We need the lid of an optical transceiver's housing. In mm, x runs back from the nose, z up from the seam.

Top face z 1.6, width 18.35 ±0.1, end x 66. Handle legs stand at y 7.0–8.1, x 2.1–4.5; as the handle turns, their ends sweep back to x 5.2 just above the seam, and their pegs, which reach in to y 6.2, rise to z 0.02. M1.6 countersunk screws (heads 3.0) at x 13 and 63.1 meet bosses at z 0 and −0.45. The housing's room spans x 18.6–64.8, 12.4 wide to x 30.2, then 15.7; a gasket surrounds it in a 0.65 deep rebate. The circuit board in it is 15.4 wide, its upper face at z −0.65, and lies on ledges at x 32, 45 and 58; its edges must not lift. Optics on y ±3.125, z −2.345: 2.9 sleeves in open saddles at x 12.6–14.4 and 16.4–18.6, 5.4 cans to x 22. Slider lips (y 7.65–8.3, 0.6 high, from x 16.3) must stop after 1.8 forward. Springs, 1.9 thick, lie at y 7.15, z −2.8, x 7.3–16.3. Cage tabs catch at x 27, 0.8 deep, 45 N a side. Label 39.3 x 15.5 x 0.1, centre x 40.5. Yearly: 50,000.

A flat plate with short features on both faces suits die casting, so the lid is zinc, nickel plated, with its countersinks cored. The nose narrows to 13.8 to let the handle's legs pass.

Underneath, a spigot 0.45 deep fills the room's outline with 0.05 play. It locates the lid, stiffens it and carries the gasket. Tongues 1.1 deep close the saddles, hollowed to 2.95. The cans rise 0.36 above the seam, so hollows of 5.8 diameter clear them.

Grooves 0.7 deep take the slider lips, and their front ends at x 14.5 give the 1.8 stop. Ribs reach down to z −1.75, 0.1 above the springs, and roof them.

The latch tabs are 1.5 deep and 1.9 long. With edges eased by 0.3, 0.5 stays flat: 45 / (0.5 x 1.5) = 60 MPa, well within zinc.

The label's recess is 0.15 deep, so the label lies below the face. Screw heads sit 0.3 down.

The part in CadQuery (millimetres):

```python
"""Cover."""

import cadquery as cq

WIDTH = 18.4
COVER_T, COVER_END, COVER_NOTCH = 1.6, 66, 4.9
EDGE_R, CORNER_R = 0.3, 0.4
WALL, ROOM_R, PLAY, GUIDE, CLOSE = 1, 0.8, 0.1, 0.07, 0.05  # with the play a side: loose, guiding and locating
DRAFT, CORE_DRAFT = 0.5, 2  # faces that guide, or that a standard fixes, take the small draft
NOSE_W = 13.8
CAM_WALL = 4.5
PORT = 4.69
PORT_PITCH = 6.25
AXIS_Z = -PORT / 2
BAY_END = 12.6
PORTS = [(0, -PORT_PITCH / 2), (0, PORT_PITCH / 2)]  # transmit, receive
SLEEVE_D = 2.9
CAN_D = 5.4
CAN_END = 22
SADDLES, SADDLE_D, SADDLE_CAP_H = [(BAY_END, 14.4), (16.4, 18.6)], SLEEVE_D + CLOSE, 1.1
OPTICS_W = 12.4
BOARD_ROOM_X = 30.2
BOARD_ROOM_W = 15.7
REAR_WALL = 64.8
SPIGOT_H = 0.45
REBATE_W = 0.75
SCREW_XS = (13, 63.1)
HEAD_D = 3
HEAD_SUNK = 0.3
HEAD_HOLE = 3.3
SCREW_HOLE = 1.8
HEAD_RIM = 0.25
LEG_W = 2.4
LEG_T = 1.1
PIN_Z = -2.8
PIN_X, LEG_IN = CAM_WALL - LEG_W / 2, NOSE_W / 2 + PLAY
LEG_OUT = LEG_IN + LEG_T
TRAVEL = 1.6
SPARE = 0.2
STROKE = TRAVEL + SPARE
PEG_D = 1.1
PEG_IN = 6.2
CAM_GAP = 0.3
CAM_FRONT = PIN_X - PEG_D - CAM_GAP
SHOULDER_X = 27
NOTCH_END = 29
TAB_DEPTH = 1.5
END_GAP = 0.3
EASE, EASE_L = 0.3, 0.5  # lead-ins of the latch shoulders
EYE_IN = LEG_OUT + PLAY
SLIDER_IN, LIP_END, LIP_T, LIP_H = 7.65, 26, 0.65, 0.6
RECESS_Y, GROOVE_OUT = SLIDER_IN - GUIDE - CLOSE, SLIDER_IN + LIP_T + GUIDE
SPRING_D = 1.9
SPRING_L = 9
SPRING_X, SPRING_Y, LUG_L = 7.3, EYE_IN - PLAY - SPRING_D / 2, 0.9
LUG_X, POCKET_IN, POCKET_H = SPRING_X + SPRING_L, SPRING_Y - SPRING_D / 2 - PLAY, SPRING_D + 2 * PLAY
BOARD_Z = COVER_T - 2.25
BOARD_W = 15.4
LEDGE_XS, LEDGE_Y, TRACK_GAP = (32, 45, 58), 7.1, 0.2  # ledges under the board, inner side of the rails over it, and the gap round the optics' cans
RECESS_DEPTH, FIELD_X, FIELD_END, FIELD_W, FIELD_R = 0.15, 1.1, 8.9, 12.1, 1
LABEL_X = 40.5
LABEL_L = 39.3
LABEL_W = 15.5
LABEL_R = 1.5
LABEL_MARGIN = 0.4


def stepped_plan(x0, x1, x2, front_w, rear_w, r):
    """A plan that widens at x1, with all its corners rounded, as a pending wire."""
    f, b = front_w / 2, rear_w / 2
    points = [(x0, -f), (x1, -f), (x1, -b), (x2, -b), (x2, b), (x1, b), (x1, f), (x0, f)]
    wire = cq.Wire.makePolygon([cq.Vector(x, y, 0) for x, y in points], close=True)
    return cq.Workplane(obj=wire.fillet2D(r, wire.Vertices())).toPending()


def both_sides(x0, x1, y0, y1, z=0):
    """A rectangle and its twin across the middle."""
    return (
        cq.Workplane("XY", origin=((x0 + x1) / 2, 0, z))
        .pushPoints([(0, side * (y0 + y1) / 2) for side in (-1, 1)])
        .rect(x1 - x0, y1 - y0)
    )


def recess(x, length, width, r):
    """A shallow recess with sloping sides in the top face."""
    return (
        cq.Workplane("XY", origin=(x, 0, COVER_T))
        .sketch()
        .rect(length, width)
        .vertices()
        .fillet(r)
        .finalize()
        .extrude(-RECESS_DEPTH, taper=30)
    )


def port_cylinders(x0, x1, d):
    """A cylinder on the axis of each port."""
    return (
        cq.Workplane("YZ", origin=(x0, 0, 0))
        .pushPoints([(y, AXIS_Z) for _, y in PORTS])
        .circle(d / 2)
        .extrude(x1 - x0)
    )


cover = (
    stepped_plan(0, COVER_NOTCH, COVER_END, NOSE_W, WIDTH, CORNER_R)
    .extrude(COVER_T, taper=CORE_DRAFT)
    .faces(">Z")
    .edges()
    .fillet(EDGE_R)
)

# field on the nose, and the label's recess
cover = cover.cut(recess((FIELD_X + FIELD_END) / 2, FIELD_END - FIELD_X, FIELD_W, FIELD_R))
cover = cover.cut(
    recess(LABEL_X, LABEL_L + 2 * LABEL_MARGIN, LABEL_W + 2 * LABEL_MARGIN, LABEL_R + LABEL_MARGIN)
)

# upper latch shoulders, with eased outer edges
shoulders = (
    cq.Workplane("XY")
    .polyline([
        (SHOULDER_X, SLIDER_IN),
        (NOTCH_END - PLAY, SLIDER_IN),
        (NOTCH_END - PLAY, WIDTH / 2),
        (SHOULDER_X + EASE_L, WIDTH / 2),
        (SHOULDER_X, WIDTH / 2 - EASE),
    ])
    .close()
    .extrude(-TAB_DEPTH, taper=DRAFT)
    .mirror("XZ", union=True)
)
cover = cover.union(shoulders)

# tongues that close the saddles, with blunt tips
for x0, x1 in (SADDLES[0], (SADDLES[1][0], SADDLES[1][1] - REBATE_W)):
    tongues = (
        cq.Workplane("XY", origin=((x0 + x1) / 2, 0, 0))
        .pushPoints(PORTS)
        .rect(x1 - x0 - 2 * CLOSE, SADDLE_D)
        .extrude(-SADDLE_CAP_H, taper=CORE_DRAFT)
    )
    cover = cover.union(tongues)
cover = cover.cut(port_cylinders(0, SADDLES[1][1], SADDLE_D))

# ribs that stiffen the nose and roof the springs
cover = cover.union(
    both_sides(SPRING_X + PLAY, LUG_X + LUG_L, POCKET_IN + PLAY, RECESS_Y)
    .extrude(PIN_Z + POCKET_H / 2, taper=CORE_DRAFT)
)

# spigot that stiffens the cover and carries the gasket, with rails over the board's edges
cover = cover.union(
    stepped_plan(SADDLES[1][1], BOARD_ROOM_X, REAR_WALL, OPTICS_W, BOARD_ROOM_W, ROOM_R)
    .offset2D(-CLOSE)
    .extrude(-SPIGOT_H, taper=CORE_DRAFT)
)
cover = cover.union(
    both_sides(LEDGE_XS[0] - WALL / 2, LEDGE_XS[-1] + WALL / 2, LEDGE_Y, BOARD_W / 2, z=-SPIGOT_H)
    .extrude(BOARD_Z + PLAY + SPIGOT_H)
)

# hollows over the optics' cans
cover = cover.cut(port_cylinders(SADDLES[1][1], CAN_END + TRACK_GAP, CAN_D + 2 * TRACK_GAP))

# grooves whose front ends stop the sliders
cover = cover.cut(
    both_sides(LUG_X - STROKE, LIP_END + END_GAP, RECESS_Y, GROOVE_OUT)
    .extrude(LIP_H + PLAY, taper=DRAFT)
)

# room for the bail's pegs and the ends of its legs
cover = cover.cut(
    both_sides(CAM_FRONT, COVER_NOTCH + CORNER_R, PEG_IN - PLAY, EYE_IN)
    .extrude(CORNER_R, taper=CORE_DRAFT)
)

# sunk seat for a screw
seat_z = COVER_T - HEAD_SUNK - HEAD_RIM + (HEAD_HOLE - HEAD_D) / 2
seat = (
    cq.Workplane("XZ")
    .polyline([
        (0, COVER_T),
        (0, BOARD_Z),
        (SCREW_HOLE / 2, BOARD_Z),
        (SCREW_HOLE / 2, seat_z - (HEAD_HOLE - SCREW_HOLE) / 2),
        (HEAD_HOLE / 2, seat_z),
        (HEAD_HOLE / 2 + CLOSE, COVER_T),
    ])
    .close()
    .revolve(360, (0, 0, 0), (0, 1, 0))
)
for x in SCREW_XS:
    cover = cover.cut(seat.translate((x, 0, 0)))

result = cover
```
